The 20 L tank of a crop-spraying drone is filled many times a day by someone in wet gloves. It needs a cap that one hand can open and that does not leak when the aircraft tilts.

Datum: the lip of the filler neck.

- Neck: 104 mm outside, 3.2 mm wall, with two turns of right-hand trapezoidal thread, 108 mm over the crest, 5 mm pitch, crest 1.2 wide, flanks 20°. The thread starts 15.5 below the lip.
- Seal: a flat rubber ring, 2 thick, squeezed to 1.7 on the lip. It must stay in the cap.
- A push-in breather valve needs a 10 mm hole in a 3 mm wall.
- The tank's shoulder comes to 20 below the lip at its nearest; its handle stays at least 80 from the neck's axis.
- Pesticides, fertiliser, sun. 200 a year.

Polypropylene resists the usual spray chemicals and moulds well. Plain grades turn brittle in the sun, so it must be a UV-stabilised one. A mould that unscrews itself is hard to justify for 200 caps a year, so the cap is moulded with a plain bore and the thread is turned afterwards.

The skirt reaches 20 mm below the lid, past both turns of the neck's thread. The thread has 0.4 mm of radial play, so dirt does not jam it, and the skirt keeps about 2 mm of wall behind it. Both ends of the thread are chamfered at 45°, which avoids a feather edge.

Under the lid is a relief 6 mm high and 109 mm across, wider than the thread's crest. The rubber ring snaps in there and stays when the cap is off.

For wet gloves, 24 ribs stand about 3 mm proud of the body, which widens from 113 mm at the top to 113.8 at the mouth; over the ribs it is 120 mm. The lid is 3 mm thick, as the valve asks.

The part in build123d (millimetres):

```python
"""Tank cap. z = 0 is the inside of its lid."""

import math
from build123d import *

NECK_D = 104
NECK_PITCH = 5
NECK_THREAD = (2, 1.2)
NECK_START = -15.5
THREAD_FLANK = 20
CAP_D, CAP_BODY_D, CAP_H, CAP_WALL, CAP_RIBS = 120, 113, 23, 3, 24
CAP_PLAY = 0.4
CAP_GROOVE = 1.5
CAP_RELIEF = 6
SEAL_SET = 1.7
CAP_CHAMFER = 45  # both ends of the cap's thread are chamfered to its root, so that it runs out without a feather edge
VENT_AT, VENT_HOLE = (-14, -16), 10
UP = (Align.CENTER, Align.CENTER, Align.MIN)
DOWN = (Align.CENTER, Align.CENTER, Align.MAX)
tan = lambda degrees: math.tan(math.radians(degrees))


def outline(points, plane=Plane.XY):
    """A closed outline; a third number rounds that corner."""
    area = sum(a[0] * b[1] - a[1] * b[0] for a, b in zip(points, [*points[1:], points[0]]))
    with BuildSketch(plane) as sketch:
        Polygon(*[p[:2] for p in (points if area > 0 else points[::-1])], align=None)
        for x, y, radius in (p for p in points if len(p) > 2 and p[2]):
            fillet(sketch.vertices().sort_by_distance((x, y, 0))[0], radius)
    return sketch.sketch


def holes(points, d, top, depth, plane=Plane.XY):
    """Holes from the height top, down the plane's normal."""
    with Locations(*[plane.location * Pos(*p, top) for p in points]):
        Cylinder(d / 2, depth, align=DOWN, mode=Mode.SUBTRACT)


def thread_turn(root, tip, crest):
    """One right-handed turn of a trapezoidal ridge that rises from the radius root to tip."""
    foot = crest / 2 + (tip - root) * tan(THREAD_FLANK)
    with BuildPart() as turn:
        sweep(outline([(root, -foot), (tip, -crest / 2), (tip, crest / 2), (root, foot)], Plane.XZ), path=Edge.make_helix(NECK_PITCH, NECK_PITCH, root), is_frenet=True)
    return turn.part


CAP_THREAD_Z = NECK_START - SEAL_SET + 0.1  # where its groove crosses +y; it bears on the ridge's underside
CAP_THREAD_R = NECK_D / 2 + NECK_THREAD[0] + CAP_PLAY


def cap_bore():
    """From the mouth over the thread's crest to the relief, as radius and place."""
    crest, relief, low = NECK_D / 2 + CAP_PLAY, CAP_THREAD_R + 0.1, CAP_WALL - CAP_H
    run = (relief - crest) * tan(CAP_CHAMFER)
    return [(relief, low), (crest, low + run), (crest, -CAP_RELIEF - run), (relief, -CAP_RELIEF), (relief, 0)]


threaded = True

r, ((mouth, low), (bore, start), *_) = CAP_BODY_D / 2, cap_bore()
with BuildPart() as cap:
    revolve(outline([(0, 0), (bore - 0.5, 0), (bore - 0.2, start), (mouth - 0.2, low), (r + 0.4, low), (r, CAP_WALL + 1, 2.5), (bore - 2, CAP_WALL + 1), (bore - 3, CAP_WALL), (0, CAP_WALL)], Plane.XZ), Axis.Z)
    with Locations((0, 0, low)):
        with PolarLocations(r + 1, CAP_RIBS):
            Cone(CAP_D / 2 - r - 1, CAP_D / 2 - r - 1.6, CAP_H - 3, align=UP)
    holes([VENT_AT], VENT_HOLE, CAP_WALL, CAP_WALL)
    if threaded:
        revolve(outline([(0, low), *cap_bore(), (0, 0)], Plane.XZ), Axis.Z, mode=Mode.SUBTRACT)
        groove = thread_turn(bore - 0.3, CAP_THREAD_R, CAP_GROOVE)
        for k in range(-2, 3):
            add(Pos(0, 0, CAP_THREAD_Z + k * NECK_PITCH) * Rot(0, 0, 90) * groove, mode=Mode.SUBTRACT)

result = cap.part
```
